This part hangs a powered leg from the hip pivot of a walking robot. Datum: hip axis; x down, z outward, angles from x towards y; mm.

- Hub: 37.96 spigot reaching in to z 13, six M5 threads on radius 25 from 0°, screws from inside. It clamps a 60-bore bearing ring on this part at z 17.5.
- Torsion spring: 86 diameter, z −11 to 5; rim screwed on by four M5 at radius 37.5, at 114, 138, 294 and 318°; arms free. A 92 cover begins at z −9.
- Steel bar 76 × 10, z 5.5 to 8.5, at 30°: stop it after 4° each way, 95 Nm.
- Drive shaft on the axis, 20 diameter, with a circlip 27 across at z 11.8 to 13: it passes through this part untouched, and carries the middle of spring and bar.
- Pivot flange at x −66, centred on z −2: 12 pilot, 3 long; four M6 at y ±14.5, z ±11.5 from centre.
- Leg's ring from z 15.5, with 5 mm dowels on radius 49, tips at z 9, 50.7° to one side of the leg and 130.7° to the other: stop them after 102° and 22°.
- 300 N sideways, 1,070 below the axis.
- 120 a year.

The side load sets the shape: at the pivot flange it makes 300 × 1.136 = 341 Nm. I mill the ear from 7075-T6 and anodise it.

The spring needs a pocket, 86.5 wide, whose floor is thin where the bar swings. So a rim about 10 mm thick runs round the pocket from z −8 to 15, 1 mm short of the cover, and carries the load past the floor into a 40 mm neck with 8.5 mm fillets. The head is 16 thick and 34 deep, with M6 threads 14 deep; tilting about its edge, the far screws see about 6 kN each.

The pocket's floor is relieved 0.5 mm between the clamped areas, so the spring's arms do not rub. A 15.3 mm notch gives the 10 mm bar its 4°. The dowels run in a groove 5.5 wide and 6.5 deep, ending 152.4° either side of straight down. The leg's ring covers it, so fingers stay out.

CAD program (CadQuery, mm):

```python
"""Hip ear."""

import math
import cadquery as cq

CLEAR = {3: 3.4, 4: 4.5, 5: 5.5, 6: 6.6, 8: 9, 10: 10.5}
SINK = {3: 6.8, 4: 9, 5: 11.2, 6: 13.5}  # ISO 10642 heads
LEAD_IN = 0.4
EAR_R, EAR_T, EAR_BAR = 46, 15, 40
EAR_TOP = 66
EAR_POCKET = 5
EAR_RECESS = 9
SPRING_R = 43
SPRING_SCREW_R, SPRING_CLAMP = 37.5, 126
SPRING_SCREW_ANGLES = [SPRING_CLAMP + half + side * 12 for half in (0, 180) for side in (-1, 1)]
SPRING_RELIEF, SPRING_FREE = 0.5, 66  # ear and cover clamp the rim at its screws only, and stand off the arms between
TWIST_STOP_R = 38
TWIST_STOP_ANGLE = 30
TWIST_NOTCH = 15.3
ROLLER_Z = 17.5
HUB_PILOT = 38
HUB_Z = 13
HUB_SCREW_R = 25
HUB_SCREWS = 6
STOP_R, STOP_D, STOP_OVER = 49, 5, 2  # the dowels meet the ends of the ear's groove this far past the controller's range
STOP_RIM_R, STOP_TIP, STOP_PLAY = 53.5, 9, 0.5  # the groove lies in a rim, and the leg's ring shuts it against fingers and cloth
EAR_FILLET, HIP_EAR_SKIRT = 8.5, 8  # the hip ear's rim goes on round the spring, and carries the leg's side load past the pocket's floor
PIVOT_Z = -2
EAR_HEAD = 16
PIVOT_PILOT = (12, 3)
PIVOT_SCREWS = [(x, y) for x in (-14.5, 14.5) for y in (-11.5, 11.5)]


def polar(radius, angles):
    """Points on a circle: at the given angles, or so many evenly spaced."""
    angles = [360 * k / angles for k in range(angles)] if isinstance(angles, int) else angles
    return [(radius * math.cos(math.radians(a)), radius * math.sin(math.radians(a))) for a in angles]


def seat(d, depth):
    """Bores with a lead-in."""
    return (
        cq.Workplane("XZ")
        .polyline([(0, 0), (d / 2 + LEAD_IN, 0), (d / 2, LEAD_IN), (d / 2, depth), (0, depth)])
        .close()
        .revolve(360, (0, 0, 0), (0, 1, 0))
    )


def stop_angle(limit):
    """Where a dowel stands on the leg's ring, from the leg's direction, to end that much travel."""
    return 180 - abs(limit) - STOP_OVER - math.degrees(math.asin((EAR_BAR + STOP_D) / 2 / STOP_R))


def stop_groove(reach, width, depth):
    inner, outer = STOP_R - width / 2, STOP_R + width / 2
    inner_start, inner_end = polar(inner, [-reach, reach])
    outer_start, outer_end = polar(outer, [-reach, reach])
    return (
        cq.Workplane("XY", origin=(0, 0, EAR_T))
        .moveTo(*outer_start)
        .threePointArc((outer, 0), outer_end)
        .tangentArcPoint(inner_end, relative=False)
        .threePointArc((inner, 0), inner_start)
        .tangentArcPoint(outer_start, relative=False)
        .close()
        .extrude(-depth)
    )


def spring_relief(radius, z):
    return (
        cq.Workplane("XY")
        .circle(radius)
        .extrude(SPRING_RELIEF)
        .intersect(cq.Workplane("XY").rect(SPRING_FREE, 2 * EAR_R).extrude(SPRING_RELIEF))
        .edges("|Z")
        .fillet(8.5)
        .translate((0, 0, z))
    )


def ear(skirt=0):
    """The ear as far as its pivot face: it clamps the bearing's inner ring and houses the spring."""
    reach = stop_angle(0) + STOP_OVER - math.degrees(STOP_PLAY / 2 / STOP_R)
    bar = (
        cq.Workplane("XY", origin=(0, 0, -skirt))
        .center(-EAR_TOP / 2, 0)
        .rect(EAR_TOP, EAR_BAR)
        .extrude(EAR_T + skirt)
    )
    plate = (
        cq.Workplane("XY", origin=(0, 0, -skirt))
        .circle(STOP_RIM_R)
        .extrude(EAR_T + skirt)
        .union(bar)
        .edges("|Z")
        .filter(lambda e: -STOP_RIM_R < e.Center().x < 0)
        .fillet(EAR_FILLET)
    )
    spring_pocket = (
        seat(2 * SPRING_R + 0.5, EAR_POCKET + skirt)
        .translate((0, 0, -skirt))
        .union(spring_relief(SPRING_R + 0.25, EAR_POCKET))
        .rotate((0, 0, 0), (0, 0, 1), SPRING_CLAMP)
    )
    # the twist stop swings here
    twist_recess = (
        cq.Workplane("XY")
        .rect(2 * TWIST_STOP_R + 7, TWIST_NOTCH)
        .extrude(EAR_RECESS)
        .edges("|Z")
        .fillet(3.2)
        .rotate((0, 0, 0), (0, 0, 1), TWIST_STOP_ANGLE)
        .union(cq.Workplane("XY").circle(31.5).extrude(EAR_RECESS))
    )
    hub_seat = (
        seat(HUB_PILOT, ROLLER_Z - HUB_Z + 0.1)
        .rotate((0, 0, 0), (1, 0, 0), 180)
        .translate((0, 0, ROLLER_Z))
    )
    hub_screw_plane = cq.Plane(origin=(0, 0, EAR_RECESS), xDir=(1, 0, 0), normal=(0, 0, -1))
    return (
        plate
        .cut(stop_groove(reach, STOP_D + STOP_PLAY, EAR_T - STOP_TIP + STOP_PLAY))  # the stop dowels run here
        .union(cq.Workplane("XY").circle(33).extrude(ROLLER_Z))
        .cut(spring_pocket)
        .cut(twist_recess)
        .cut(cq.Workplane("XY").circle(15).extrude(ROLLER_Z))
        .cut(hub_seat)
        .copyWorkplane(cq.Workplane(hub_screw_plane))
        .pushPoints(polar(HUB_SCREW_R, HUB_SCREWS))
        .cskHole(CLEAR[5], SINK[5], 90, depth=10)
        .copyWorkplane(cq.Workplane("XY"))
        .pushPoints(polar(SPRING_SCREW_R, SPRING_SCREW_ANGLES))
        .circle(2.5)
        .cutBlind(EAR_T)
    )


head = cq.Workplane("XY").box(EAR_HEAD, EAR_BAR, EAR_T - 2 * PIVOT_Z, centered=(False, True, False))
pivot_seat = seat(PIVOT_PILOT[0], PIVOT_PILOT[1] + 1.5).rotate((0, 0, 0), (0, 1, 0), 90)

result = (
    ear(HIP_EAR_SKIRT)
    .union(head.translate((-EAR_TOP, 0, 2 * PIVOT_Z - EAR_T)))
    .copyWorkplane(cq.Workplane("YZ", origin=(-EAR_TOP, 0, PIVOT_Z)))
    .pushPoints(PIVOT_SCREWS)
    .circle(3)
    .cutBlind(14)
    .cut(pivot_seat.translate((-EAR_TOP, 0, PIVOT_Z)))
)
```
